- Keeps an upright canopy pole against the back of a crib, 1,000 a year.
- Pole: 20 mm steel tube, touching the board along its length and fixed by a bolt lower down. It is put up first, and this part comes after it.
- Board: 18 mm MDF. At this place only a band 59 mm high is solid, with openings below and the rim above; the part sits at mid-height of the band.
- Load: 127 N from the pole, either straight off the board or sideways. It comes from a 50 N tug at the canopy's top.
- Fitted at home with a screwdriver.

Since the pole is already standing, the part has to go over it from behind: a saddle with a foot on each side. It is cut by laser from 2 mm mild steel and bent, with 2 mm inside radii, and needs no tool of its own.

Inside, the saddle is 20.8 mm wide and 20.6 mm high. That leaves 0.4 mm each side and 0.6 mm behind the tube, so it slips on over paint and still holds the pole close. It is 26 mm wide along the pole, well within the 59 mm band.

Each foot has a 4.2 mm hole, 22 mm from the middle, for a 3.5 mm screw. There the screw's head lies flat, clear of the bend. Pulled straight off, each screw takes 64 N, or up to about twice that if the foot levers on its outer edge, and the foot bends at 64 x 10.6 / 17.3 = 39 MPa. The screws' hold in MDF is the part to test.

CAD program (OpenSCAD, mm):

```openscad
// Bracket. A saddle over the pole, with its feet on z = 0.

$fn = 96;

POLE_D = 20;
BRACKET = [64, 26, 2];
BRACKET_SCREW = 22;
SADDLE = [POLE_D / 2 + 0.4, POLE_D + 0.6];  // half width and height inside the bracket

length = BRACKET[0];
wide = BRACKET[1];
t = BRACKET[2];
half = SADDLE[0];
high = SADDLE[1];

eps = 0.01;

// centres of the bends, each shared by its inner and outer radius
foot_bend = [half + 2 * t, 2 * t];
top_bend = [half - t, high - t];

function arc(c, r, from, to, n = $fn / 4) =
    [for (i = [0:n]) let (a = from + (to - from) * i / n) c + r * [cos(a), sin(a)]];

function mirrored(points) =
    [for (i = [len(points) - 1:-1:0]) [-points[i][0], points[i][1]]];

right = concat(
    [[length / 2, 0], [length / 2, t]],
    arc(foot_bend, t, 270, 180),
    arc(top_bend, 2 * t, 0, 90)
);
under = concat(
    arc(top_bend, t, 90, 0),
    arc(foot_bend, 2 * t, 180, 270)
);

module section() {
    polygon(concat(right, mirrored(right), mirrored(under), under));
}

module holes() {
    for (x = [-BRACKET_SCREW, BRACKET_SCREW])
        translate([x, 0, -eps])
            cylinder(r = 2.1, h = t + 2 * eps);
}

difference() {
    rotate([90, 0, 0])
        linear_extrude(height = wide, center = true)
            section();
    holes();
}
```
